- Underside of the sealed electronics box of a wall-hung solar inverter. String, grid and data cables enter through it. It hangs outdoors and is hosed from below (IP66).
- It fills an opening 546 mm wide (y) and 156 mm deep (x) in a welded aluminium box. Positions are from the rear edge (x) and the middle (y).
- Twenty M12 panel sockets, x 30 and 63, y −236 to −20 at 24 mm pitch. Three M16 sockets at (19, 16), (42, 2), (65, 16). Each seals with an O-ring on the underside.
- A terminal well, 112×154 mm, rises through at (70, 140). Foam seals round it, 141×216 mm outside, centred on (74, 140).
- M4 screws from below hold well and lid: (34/114, 53/227) and (8.5/139.5, 52/228).
- Two feet, M6 screws from below at (19.5/59.5, ±262). Lifting loads each foot with up to 245 N.
- 4,000 a year.

The floor needs 35 holes and a large window, and none of them may leak. I keep it a flat plate, so that O-rings and foam lie on an even face, and weld it into the box. 5052-H32 welds well to the aluminium round it and stands rain.

A laser cuts outline, window and holes in one setting, which keeps the socket rows true to the terminal window.

The socket holes are 12.3 and 16.3 mm. With only 0.3 mm over the threads, there is still metal under the O-rings.

Screws from below would open a path for water, so they go into closed-end clinch nuts: eight 6.4 mm holes for M4 and four 8.8 mm holes for M6. The nuts' 1.4 mm shanks stay within the 2 mm sheet, clear of the sealing face.

The window is 114×156 mm, 1 mm larger than the well all round. That leaves 5.8 mm to the nearest screw holes.

The part in OpenSCAD (millimetres):

```openscad
// Box floor.

$fn = 96;

DEPTH = 270;
SHEET = 2;
PLATE = 3;
// holes for closed-end clinch nuts
FLOOR_NUT_HOLE = 6.4;
FOOT_NUT_HOLE = 8.8;
PANEL_PLAY = 0.3;  // a panel hole over the thread that passes it
BACK_X = 105;  // from the inverter's back to the floor's rear edge; FOOT_X, AC_X, PV_XS and SIGNAL_SOCKETS count from that back too
FLOOR_W = 546;
DIMPLE_DEEP = 4;
FLANGE_X = DEPTH - SHEET - DIMPLE_DEEP - PLATE;
BOX_DEEP = FLANGE_X - BACK_X;
FOOT_X = 94.5;
FOOT_SCREW_Y = 262;
FOOT_SCREW_XS = [for (x = [30, 70]) FOOT_X + x];  // the two into the box
AC_X = 179;
AC_Y = 140;
AC_SCREWS = [for (x = [-65.5, 65.5], y = [-88, 88]) [x, y]];
BLOCK_WINDOW = [114, 156, 8];  // width, height, corner radius
WELL_X = -4;  // the well's middle from the foam's, so that it clears a stiffener on the box's front cover
BLOCK_SCREWS = [for (x = [-40, 40], y = [-87, 87]) [x, y]];
PV_XS = [135, 168];  // minus row, plus row
PV_YS = [for (k = [0:9]) -236 + 24 * k];
PV_THREAD = 12;
SIGNAL_THREAD = 16;
SIGNAL_SOCKETS = [[124, 16], [147, 2], [170, 16]];  // x, y: RS485 in, RS485 on to the next unit, radio stick

// Round holes, to be cut from a sketch.
module pierce(points, d) {
    for (p = points)
        translate(p) circle(d = d);
}

module block_window() {
    r = BLOCK_WINDOW[2];
    translate([WELL_X, 0])
        offset(r = r)
            square([BLOCK_WINDOW[0] - 2 * r, BLOCK_WINDOW[1] - 2 * r], center = true);
}

module floor_panel() {
    linear_extrude(height = SHEET)
        difference() {
            translate([0, -FLOOR_W / 2]) square([BOX_DEEP, FLOOR_W]);
            translate([-BACK_X, 0]) {
                pierce([for (x = PV_XS, y = PV_YS) [x, y]], PV_THREAD + PANEL_PLAY);
                pierce(SIGNAL_SOCKETS, SIGNAL_THREAD + PANEL_PLAY);
                pierce([for (s = [-1, 1], x = FOOT_SCREW_XS) [x, s * FOOT_SCREW_Y]], FOOT_NUT_HOLE);
                translate([AC_X, AC_Y]) {
                    block_window();
                    pierce(concat(AC_SCREWS, BLOCK_SCREWS), FLOOR_NUT_HOLE);
                }
            }
        }
}

floor_panel();
```
